In a robot hand's worm drive, this piece joins a small gearmotor to the housing and takes the worm's backward thrust, so that the gearbox doesn't.

All positions are from the worm's axis.
- Housing: flat rear face 19 mm wide, with M2 threads 7.5 mm to each side.
- Bearing: flush with that face, 11 mm outside. Its outer ring may be pressed on; its inner ring, 7 mm across, turns and must run free.
- Gearmotor: 10 mm wide and 12 high, with a 4 mm boss 0.7 high and a 3 mm shaft. Two M1.6 threads, 2.2 deep, lie 4.5 mm above and below the axis.
- The hand's frame lies 7.5 mm below the axis; the part may reach down to it.
- Thrust: 370 N when a fingertip is knocked.

We need 80 a year.

The thrust goes from the bearing's outer ring through this plate into two M2 screws, about 185 N each. I mill it from aluminium bar, 19 x 15 x 3 mm.

The weak section runs through the motor's screw holes. Half the thrust on a lever of about 4.6 mm bends it with 0.85 N m, which gives roughly 145 MPa. 6061-T6 yields near 270, so 3 mm is enough.

On the bearing's side a relief 8 mm across and 0.4 deep keeps the turning 7 mm ring off the plate, while the outer ring still lies on it. The motor's screw heads would also meet the bearing, so they are sunk 1.5 mm. That leaves 1.5 mm under the head, and an M1.6 x 3 screw gets 1.5 mm into the gearbox. A 4.1 mm hole centres the motor on its boss.

The model, in FreeCAD:

```python
"""Motor plate."""

import math

import FreeCAD as App
import Part
from FreeCAD import Vector

M2_CLEAR = 2.2
HOUSING_W = 19
MOTOR_PLATE_T, MOTOR_PLATE_H, PLATE_SCREW_X, MOTOR_SCREW_Z, PLATE_RELIEF = 3, 15, 7.5, 4.5, (8, 0.4)
M16_CLEAR = 1.8
M16_HEAD = 3.5
M16_HEAD_H = 1.5
MOTOR_BOSS = (4, 0.7)


def motor_plate_outline(top=MOTOR_PLATE_H / 2):
    """X points up, away from the hand's frame. Z runs along the worm's axis, from the gearmotor's face at 0 to the bearing's."""
    r = 2
    x0, x1 = -MOTOR_PLATE_H / 2 + r, top - r
    y = HOUSING_W / 2 - r
    corners = [Vector(x1, y, 0), Vector(x0, y, 0), Vector(x0, -y, 0), Vector(x1, -y, 0)]
    arcs = [
        Part.Arc(Part.Circle(c, Vector(0, 0, 1), r), i * math.pi / 2, (i + 1) * math.pi / 2).toShape()
        for i, c in enumerate(corners)
    ]
    edges = []
    for i, arc in enumerate(arcs):
        following = arcs[(i + 1) % 4]
        edges += [arc, Part.makeLine(arc.Vertexes[-1].Point, following.Vertexes[0].Point)]
    return Part.Face(Part.Wire(edges))


def hole(x, y, radius, depth=MOTOR_PLATE_T):
    """A cylinder to cut from the plate's top face down."""
    return Part.makeCylinder(radius, depth, Vector(x, y, MOTOR_PLATE_T - depth))


outline = motor_plate_outline()

plate = outline.extrude(Vector(0, 0, MOTOR_PLATE_T))
plate = plate.cut(hole(0, 0, MOTOR_BOSS[0] / 2 + 0.05))
plate = plate.cut(hole(0, 0, PLATE_RELIEF[0] / 2, PLATE_RELIEF[1]))
for x in (-MOTOR_SCREW_Z, MOTOR_SCREW_Z):
    plate = plate.cut(hole(x, 0, M16_CLEAR / 2))
    plate = plate.cut(hole(x, 0, M16_HEAD / 2, M16_HEAD_H))
for y in (-PLATE_SCREW_X, PLATE_SCREW_X):
    plate = plate.cut(hole(0, y, M2_CLEAR / 2))

result = plate.removeSplitter()
Part.show(result)
```
